Six fans in a server stand behind a steel wall and draw through it, and their air must not leak back through the wall's other openings. The seal goes on its front face, the suction side; one a server, 2,500 a year. Heights are from the motherboard's top, widths from the wall's middle. The wall has six 57 mm openings, 70 mm apart, centred 42.7 mm up. Around each are pressed slits: upright ones 32.4 to 34.2 mm to each side of the fan's axis, and a level one 31.9 to 34.9 mm below it. The wall's lower edge is 2 mm above the board, and this gap must be closed too. The face is flat up to 74.7 mm and for 215.4 mm to each side. Pressure is 560 Pa at most.

One sheet can close all the slits and the gap below, so I cut a single piece of self-adhesive foam, 3 mm thick, on a steel-rule die. It is 428 mm wide, which leaves 1.4 mm at each end before the wall's bends begin, and it ends where the flat face ends at the top.

Six 57 mm holes match the wall, so the foam does not narrow the air's way. Between a hole and the nearest slit at least 3.3 mm of foam is stuck to steel, which is enough at this pressure. Between two holes 13 mm remain, so the sheet can be handled in one piece.

The lower edge reaches 0.8 mm past the board's surface. When the wall is set down, this edge is squeezed on the board and shuts the 2 mm gap without another part.

The part in OpenSCAD (millimetres):

```openscad
// Fan seal. Foam on the front fan wall: it shuts the slits at its guides, and presses on the motherboard.
//
// Heights here are from the chassis's underside; the motherboard's top is at z = 9.3.

$fn = 96;

T = 1.0;  // chassis sheet
R = 1.0;  // its inside bend radius
BEND = T + R;
PAN_TOP = 86;
BOARD_Z = 7.3;
BOARD_T = 2;
BOARD_X = 214;
BOARD_TOP = BOARD_Z + BOARD_T;
FAN_BORE = 57;
FAN_XS = [for (i = [0:5]) 70 * (i - 2.5)];
FAN_Z = 52;
FAN_Y = 252;
HOLDER_DEPTH = 40.8;
FAN_WALL_Y = HOLDER_DEPTH / 2 + 0.3;
FAN_SEAL_T = 3;

FAN_SEAL_Y = FAN_Y - FAN_WALL_Y - T;

bottom = BOARD_TOP - 0.8;
top = PAN_TOP - BEND;

module seal() {
    translate([0, FAN_SEAL_Y, 0])
        rotate([90, 0, 0])
            linear_extrude(height = FAN_SEAL_T)
                difference() {
                    translate([0, (bottom + top) / 2])
                        square([2 * BOARD_X, top - bottom], center = true);
                    for (x = FAN_XS)
                        translate([x, FAN_Z])
                            circle(d = FAN_BORE);
                }
}

seal();
```
